Six cables cross a robot's shoulder in loose rolling loops. At each end of the loops they pass a slot in a casting, and there they must be gripped, so that 225° of joint travel never pulls on what lies beyond.

- Slot: 16 mm wide, curved about the joint at a radius of 88.5 mm, with round ends whose centres are 57 mm apart along the curve. The wall is at least 20 mm thick.
- Cables: on that radius at 8 mm spacing, the first at one end's centre. In order their diameters are 2.6, 3.6, 3.6, 4.8, 4.4 and 3.6 mm.
- The cables arrive with plugs fitted. These go through the open slot first.
- It must come out again by hand for service, without loose fasteners near the joint.
- Oil mist and some grease are present.
- Two per robot, 600 a year.

A block of NBR, which stands oil and grease, fills the slot and holds by its own squeeze, so nothing can come loose. It is cut from 8 mm sheet, and the flat outline needs no mould.

The block is 18.1 mm wide, 13% more than the 16 mm slot. The squeeze holds it in the wall and tightens it round the cables. Each hole has its cable's own diameter, so thin and thick leads are gripped alike.

Since the plugs are already on, no cable can be threaded through a closed hole. A 1 mm slit therefore runs from each hole to the outer edge. The cables are laid in from the side after their plugs have passed, and the block is then pressed home, which narrows the slits.

The six holes take up 40 mm of the 57 mm curve. The rest of the slot's length is plain rubber.

The model, in build123d:

```python
"""J2 grommet."""

import math
from collections import namedtuple
from build123d import *

UPPER_ARM = 645
J2_BACK, J2_FORWARD, J3_DOWN, J3_UP = 80, 145, 75, 145  # from upright and from square
Reducer = namedtuple("Reducer", "flange flange_t circle count screw body back front face out out_circle out_count out_screw shaft ratio")
J2_UNIT = Reducer(159, 22, 147, 16, 6, 136, 18, 41, 44, 112, 84, 9, 10, 40, 121)
J3_UNIT = Reducer(133, 22, 123, 16, 5, 113, 8, 49, 52, 92, 66, 9, 8, 30, 121)
BARREL_Y = 120
J2_SEAT = 58
Channel = namedtuple("Channel", "r width floor rim entry exit")
J2_CHANNEL = Channel(88.5, 16, J2_SEAT, BARREL_Y, 300, 184)
JOINT_GAP = 2
CABLE_PITCH, SLOT_BEND = 8, 17  # in a cable slot, and its further length for their bends
Stop = namedtuple("Stop", "lug pad holes screw")
J2_STOP, J3_STOP = Stop(90, 31, 3, 4), Stop(270, 21, 2, 3)
ARM_Y0 = BARREL_Y + JOINT_GAP
HUB2_R = 104
HUB3_R = 84
HUB3_Y = 112
GROMMET_T = 8
GROMMET_OVER = 1.13
DRUM3_Y1 = 110
J3_SEAT = 60
J3_CHANNEL = Channel(72, 10, J3_SEAT, DRUM3_Y1, 36, 320)


def sin(degrees):
    return math.sin(math.radians(degrees))


def cos(degrees):
    return math.cos(math.radians(degrees))


def polar(r, degrees):
    return r * cos(degrees), r * sin(degrees)


def arc_slot(radius, width, start, end):
    def spot(r, angle):
        return Vector(*polar(r, angle))
    inner, outer, middle = radius - width / 2, radius + width / 2, (start + end) / 2
    return Face(Wire([Edge.make_three_point_arc(spot(outer, start), spot(outer, middle), spot(outer, end)),
                      Edge.make_three_point_arc(spot(outer, end), spot(radius, end) + spot(width / 2, end + 90), spot(inner, end)),
                      Edge.make_three_point_arc(spot(inner, end), spot(inner, middle), spot(inner, start)),
                      Edge.make_three_point_arc(spot(inner, start), spot(radius, start) + spot(width / 2, start - 90), spot(outer, start))]))


def arc_angle(length, radius):
    return math.degrees(length / radius)


def cable_slot(channel, start, width=None):
    """Takes the six leads in a row, and lets their flat plugs through before its grommet goes in."""
    return arc_slot(channel.r, width or channel.width, start, start + arc_angle(5 * CABLE_PITCH + SLOT_BEND, channel.r))


HUB2, HUB3 = (0, 0), (UPPER_ARM, 0)
Hub = namedtuple("Hub", "at r y channel unit stop before after")
HUBS = {"J2": Hub(HUB2, HUB2_R, ARM_Y0, J2_CHANNEL, J2_UNIT, J2_STOP, J2_FORWARD, J2_BACK), "J3": Hub(HUB3, HUB3_R, HUB3_Y, J3_CHANNEL, J3_UNIT, J3_STOP, J3_UP, J3_DOWN)}


def slot_angle(axis, name):
    """From the start of a cable slot to a lead."""
    return arc_angle(CABLE_PITCH * list(LOOPS[axis]).index(name), HUBS[axis].channel.r)


CABLE_D = {"J1": 7, "J2": 7, "J3": 4.4, **dict.fromkeys(("J4", "J5", "J6"), 3.6), "encoders": 4.8, "earth": 2.6, **{f"J{k} encoder": 3.2 for k in range(1, 7)}}
LOOPS = {"J2": {"earth": (93.3, 6.8), "J4": (88.3, 6.8), "J6": (83.3, 6.8), "encoders": (93.3, 2.7), "J3": (88, 2.5), "J5": (83.3, 2.5)},
         "J3": {"J5": (69.6, 11.7), "J6": (74.2, 11.7), "J4": (69.6, 7.5), "J3": (74.2, 7.5), "earth": (69.2, 2.7), "encoders": (74, 2.7)}}
axis = "J2"

channel = HUBS[axis].channel
with BuildPart() as block:
    with BuildSketch():
        add(cable_slot(channel, 0, round(GROMMET_OVER * channel.width, 1)))
        for name in LOOPS[axis]:
            with Locations(Rot(0, 0, slot_angle(axis, name)) * Pos(channel.r, 0)):
                Circle(CABLE_D[name] / 2, mode=Mode.SUBTRACT)
                Rectangle(channel.width, 1, align=(Align.MIN, Align.CENTER), mode=Mode.SUBTRACT)
    extrude(amount=GROMMET_T)

result = block.part
```
